On a water monitor, this part turns the water from the tilt axis into the jet's direction. The datum is the point where the two axes cross at right angles. Along the tilt axis comes a stainless spindle, and along the jet axis the nozzle barrel. Each has a spigot 63.9 mm in diameter, for a bore of 64, that enters 30 mm; the part's faces lie 64 mm from the datum on the spindle's side and 108 mm on the nozzle's. Behind the nozzle's spigot lies a loose plate 8 mm thick. Each spigot has four seats for M10 locking screws, evenly spaced at 45 degrees to the plane of the two axes, 12.5 mm from the face, and is sealed by an O-ring 63 x 2.5. The face on the spindle's side turns 1 mm from the swivel's fixed housing, and an O-ring 76 x 2.5 in that housing rubs on it, to keep spray off the bearing. The waterway is 55 mm. It carries 2,700 L/min and must stand 16 bar, while the jet pushes back with 1.8 kN. 40 a year.

A curved waterway with two thick sockets suits a sand casting round one core; milled from a block it would need a mitred bend. I cast it in A356 with 6 mm walls, which see 1.6 x 55 / 12 = 7 MPa at 16 bar. The bend's centre line has a radius of 40 mm, which keeps the piece short.

The sockets are 84 mm outside, so each M10 screw has about 9 mm of thread. Pressure pushes a spigot out with 5.1 kN, shared by four screws. The nozzle's socket is 38.3 mm deep: 30 for the spigot, 8 for the plate and 0.3 of play. The O-ring grooves lie beyond the screw holes, so water can't reach the threads.

Sockets, grooves and both end faces are machined after casting; the face on the spindle's side is turned smooth, since the housing's O-ring rubs on it. Hard anodising all over separates the aluminium from the stainless spindle, which would corrode it in water.

CAD program (CadQuery, mm):

```python
"""Outlet elbow. Sand casting; x is the tilt axis, y the jet."""

import math
import cadquery as cq

WATERWAY, CAST_WALL = 55, 6
SWIVEL_LONG = 56
SPIGOT, SOCKET_DEEP, SOCKET_D, CORED, DOG_AT = 64, 30, 84, 58, 12.5
DOG_CLOCK = 45
DOG_ANGLES = range(DOG_CLOCK, 360, 90)
SEAL_FROM = 3
SEAL_GROOVE = 3.3
SOCKET_GROOVE = 68  # for an O-ring 63 x 2.5, beyond the screws' holes
TILT_SWIVEL_X = -121
BEND_R = 40
OUTLET_FACE = 108
SPIDER, SPIDER_PLAY = 8, 0.3


def lathe(*corners):
    """A piece turned about z, from corners (diameter, z) of half its section."""
    return cq.Workplane("XZ").polyline([(d / 2, z) for d, z in corners]).close().revolve(360, (0, 0), (0, 1))


def seal_groove(face, floor, start):
    """Corners of an O-ring's groove, cut from the diameter face to the diameter floor."""
    return [(face, start), (floor, start), (floor, start + SEAL_GROOVE), (face, start + SEAL_GROOVE)]


OUTLET_FOOT = TILT_SWIVEL_X + SWIVEL_LONG + 1


def socket_room(deep):
    return lathe((0, 0), (SPIGOT + 2, 0), (SPIGOT, 1), *seal_groove(SPIGOT, SOCKET_GROOVE, SOCKET_DEEP - SEAL_FROM - SEAL_GROOVE), (SPIGOT, deep), (0, deep))


def outlet_sockets():
    """The outlet elbow's two faces, each with its z pointing into the metal, and the depth of each socket."""
    return [
        (cq.Location(cq.Plane((OUTLET_FOOT, 0, 0), (0, -1, 0), (1, 0, 0))), SOCKET_DEEP),
        (cq.Location(cq.Plane((0, OUTLET_FACE, 0), (0, 0, 1), (0, -1, 0))), SOCKET_DEEP + SPIDER + SPIDER_PLAY),
    ]


def outlet_path():
    half = BEND_R * math.sqrt(0.5)
    return (
        cq.Workplane("XY")
        .moveTo(-BEND_R, 0)
        .threePointArc((half - BEND_R, BEND_R - half), (0, BEND_R))
        .lineTo(0, OUTLET_FACE - 5)
        .wire()
    )


def waterway(d):
    start = cq.Plane(origin=(-BEND_R, 0, 0), xDir=(0, 0, 1), normal=(1, 0, 0))
    return cq.Workplane(start).circle(d / 2).sweep(outlet_path())


def outlet_outside():
    elbow = waterway(WATERWAY + 2 * CAST_WALL)
    for place, deep in outlet_sockets():
        socket = (
            lathe((0, 0), (SOCKET_D, 0), (SOCKET_D, deep - 4), (58, deep + 12), (0, deep + 12))
            .edges("%CIRCLE")
            .edges("<<Z[1]")
            .fillet(10)
        )
        elbow = elbow.union(socket.val().moved(place))
    return elbow.edges("%BSPLINE").fillet(CAST_WALL / 2)


def outlet_inside():
    room = waterway(WATERWAY)
    for place, deep in outlet_sockets():
        core = cq.Workplane("XY").circle(CORED / 2).extrude(deep - 2)
        room = room.union(core.val().moved(place))
    return room


elbow = outlet_outside().cut(outlet_inside())
for place, deep in outlet_sockets():
    elbow = elbow.cut(socket_room(deep).val().moved(place))
    for a in DOG_ANGLES:
        screw = (
            cq.Workplane("YZ", origin=(0, 0, DOG_AT))
            .circle(10 / 2)  # M10
            .extrude(SOCKET_D / 2 + 1)
            .rotate((0, 0, 0), (0, 0, 1), a)
        )
        elbow = elbow.cut(screw.val().moved(place))

result = elbow
```
